Needed: the upright that holds one side of a quadcopter's camera, 6,000 a year. Use y along the aircraft (nose negative) and z above the ground.

- The camera is 19 mm wide, weighs 8 g and pivots at y = -73, z = 26.3 on an M2 screw with 3 mm of thread. The pilot sets it from level to 45° up, and friction must hold it.
- Its lens sweeps a radius of 14.8 mm about the pivot and needs guarding from frontal knocks.
- The bottom plate lies between z = 10.5 and 13, with a through slot from y = -78.5 to -72.5.
- The top plate's underside is at z = 38, with a blind slot 1.5 mm deep, straight from y = -69.3 to -63.2 and rounded beyond. Both slots are 2.48 mm wide. Over the part, the top plate's front edge lies at y = -76.8.
- Cable ties pass through the top plate right above the part at y = -47, -53 and -59, and need 1 mm beneath.
- No screws may join it to either plate.

With no screws allowed, the part locks in by shape. A tab 6 mm long stands in the bottom plate's slot and a 1.4 mm tab enters the blind slot above, so the two horizontal plates trap it. The sheet is 2.5 mm phenolic laminate, 0.02 mm more than the slots: a push fit without play, but only at exactly that thickness. Stock sheet varies by 0.1 mm or more either way, which leaves the plate loose or keeps it out. Thickness also wanders by more than 0.02 mm within one sheet, so routing the slots to a measured sheet would not cure it. Both slots must instead be routed 2.7 mm wide, sheet over 2.65 mm turned away, and the play filled with silicone adhesive, from which the top plate can still be peeled. Reliefs of 1.7 mm beside the lower tab let its shoulders sit flat after routing.

The camera's M2 screw passes through a 2.2 mm hole and clamps the plate against the housing, which gives the friction for the tilt.

The front edge reaches 15.5 mm ahead of the pivot, just beyond the lens's 14.8 mm, so a flat obstacle meets the plate first. A long wing runs aft under the top plate and bears against it at its end. Between, its edge drops 2 mm to let the cable ties through.

CAD program (build123d, mm):

```python
"""Side plate. Drawn flat: its x is the frame's y, its y the height."""

from math import radians, sin, tan
from build123d import *

PLATE_T = 2.5
FOOT_H = 13
ARM_Z = FOOT_H
BOTTOM_Z = ARM_Z - PLATE_T
LONG_POST = 25
TOP_Z = ARM_Z + LONG_POST
M2_CLEAR = 2.2
PLATE_CHAMFER = 0.4  # round the plate's outline, on both faces
TAB_FROM, TAB_TO, TAB_RELIEF = -78.5, -72.5, 1.7  # each side plate stands in a slot of the bottom plate
TOP_TAB_FROM, TOP_TAB_TO, TOP_TAB_H = -68.8, -63.7, 1.4  # and reaches into a blind slot under the top plate
PIVOT_Y = -73
PIVOT_Z = 26.3
TOP_TAB = [(TOP_TAB_TO, TOP_Z, 0.9), (TOP_TAB_TO - 0.8, TOP_Z + TOP_TAB_H, 0.6), (TOP_TAB_FROM + 0.8, TOP_Z + TOP_TAB_H, 0.6), (TOP_TAB_FROM, TOP_Z, 0.9)]
SIDE_EDGE = [(-39.5, TOP_Z, 0.5), (-42.5, TOP_Z, 0.5), (-45, 36, 2), (-59, 36, 2), (-62, TOP_Z, 1), *TOP_TAB, (-77.6, TOP_Z, 0.9), (-78.6, 40.6, 1), (-83.5, 36.5, 12), (-89.2, 28, 1.5),
             (-80, 23, 3), (-80, 17.5, 5), (-82.6, ARM_Z, 0.5), (TAB_FROM, ARM_Z, 0), (TAB_FROM, BOTTOM_Z + 0.1, 0.5), (TAB_TO, BOTTOM_Z + 0.1, 0.5), (TAB_TO, ARM_Z, 0),
             (-69, ARM_Z, 0.5), (-70.5, 19, 5), (-62, 26.5, 10), (-39.5, 33.5, 2)]


def rounded(corners):
    """Edges round a polygon whose corners (x, y, radius) are rounded."""
    turns = []
    for before, (x, y, r), after in zip(corners[-1:] + corners[:-1], corners, corners[1:] + corners[:1]):
        at = Vector(x, y)
        a, b = (Vector(*before[:2]) - at).normalized(), (Vector(*after[:2]) - at).normalized()
        half = radians(a.get_angle(b)) / 2
        turns.append((at + a * r / tan(half), at + (a + b).normalized() * r * (1 / sin(half) - 1), at + b * r / tan(half)) if r else (at, None, at))
    edges = []
    for (start, middle, end), following in zip(turns, turns[1:] + turns[:1]):
        if middle is not None:
            edges.append(Edge.make_three_point_arc(start, middle, end))
        edges.append(Edge.make_line(end, following[0]))
    return edges


def outline(corners):
    """The face inside a rounded polygon, looking up."""
    area = sum(a[0] * b[1] - a[1] * b[0] for a, b in zip(corners, corners[1:] + corners[:1]))
    return Face(Wire(rounded(corners if area > 0 else corners[::-1])))


def rims(plate):
    """The outline of a plate, on its lower and its upper face."""
    faces = plate.faces().sort_by(Axis.Z)
    return faces[0].outer_wire().edges() + faces[-1].outer_wire().edges()


with BuildPart() as plate:
    with BuildSketch():
        add(outline(SIDE_EDGE))
        with Locations((TAB_FROM - TAB_RELIEF / 2, ARM_Z), (TAB_TO + TAB_RELIEF / 2, ARM_Z)):
            Circle(TAB_RELIEF / 2, mode=Mode.SUBTRACT)
    extrude(amount=PLATE_T)
    chamfer(rims(plate), PLATE_CHAMFER)
    with Locations((PIVOT_Y, PIVOT_Z)):
        Hole(M2_CLEAR / 2)

result = plate.part
```
